Where a robot's cable harness leaves the turning column, its protective sleeve needs an anchor and the opening needs a cover.

Datum: a point on the column's upright machined face, x to the right, y up.
- Opening: x −34 to 34, y −22 to 24.
- Flat land round it: x −68 to 56, y −31 to 35.
- M5 threads at x −60 and 48, y −23 and 27.
- The harness is 15.5 mm thick inside the column and thinner here, as the wires of two motors have branched off. Its ribbed sleeve measures 24.6 mm outside and must leave at 30° from the face's normal, leaning towards +x.
- The sleeve flexes with every arm movement and must not pull out by hand.
- Metal dust, some grease, room temperature.
- 60 needed a year.

A plate, a bent tube and an inner barb in one piece would need a mould with a curved core. For 60 a year, powder-printed PA12 makes them with no tooling. The collar round the barb is 10.2 mm thick and hardly gives, so the sleeve's ribs must yield as they pass.

The plate is 120 x 62 x 4 mm. It stays 2 mm inside the land and covers the opening by at least 7 mm all round. Four 5.5 mm holes take the screws.

The tube has a 34 mm bore, which would leave even 15.5 mm of harness loose, and a 4 mm wall. It bends through 30° about an axis 32 mm from its centre, so the sleeve starts in its own direction and is not kinked at the mouth. The last 12 mm narrow to 24.6 mm to hold the sleeve. A barb there takes the bore down to 23.6 mm and catches behind a rib.

CAD program (CadQuery, mm):

```python
"""Turret gland."""

import cadquery as cq

CLEARANCE = 5.5  # M5
SLEEVE_D, GLAND_BORE, GLAND_PLATE, GLAND_BEND, GLAND_TURN = 24.6, 34, 4, 32, 30

plate = (
    cq.Workplane("XY", origin=(-6, 2, 0))
    .box(120, 62, GLAND_PLATE, centered=(True, True, False))
    .edges("|Z")
    .fillet(5)
    .faces(">Z")
    .workplane(origin=(-6, 2, GLAND_PLATE))
    .rarray(108, 50, 2, 2)
    .hole(CLEARANCE)
    .faces(">Z")
    .workplane(origin=(0, 0, GLAND_PLATE))
    .hole(GLAND_BORE)
)

gland_elbow = (
    cq.Workplane("XY", origin=(0, 0, GLAND_PLATE))
    .circle((GLAND_BORE + 8) / 2)
    .circle(GLAND_BORE / 2)
    .revolve(GLAND_TURN, (GLAND_BEND, 0, 0), (GLAND_BEND, 1, 0))
)

# where the sleeve leaves
gland_mouth = (
    cq.Workplane("XZ", origin=(0, 0, GLAND_PLATE))
    .polyline(
        [
            ((GLAND_BORE + 11) / 2, 0),
            ((GLAND_BORE + 11) / 2, 12),
            (SLEEVE_D / 2, 12),
            (SLEEVE_D / 2, 7),
            ((SLEEVE_D - 1) / 2, 5),  # a barb catches a rib of the sleeve
            (SLEEVE_D / 2, 5),
            (SLEEVE_D / 2, 0),
        ]
    )
    .close()
    .revolve(360, (0, 0, 0), (0, 1, 0))
    .rotate((GLAND_BEND, 0, GLAND_PLATE), (GLAND_BEND, 1, GLAND_PLATE), GLAND_TURN)
)

result = plate.union(gland_elbow).union(gland_mouth)
```
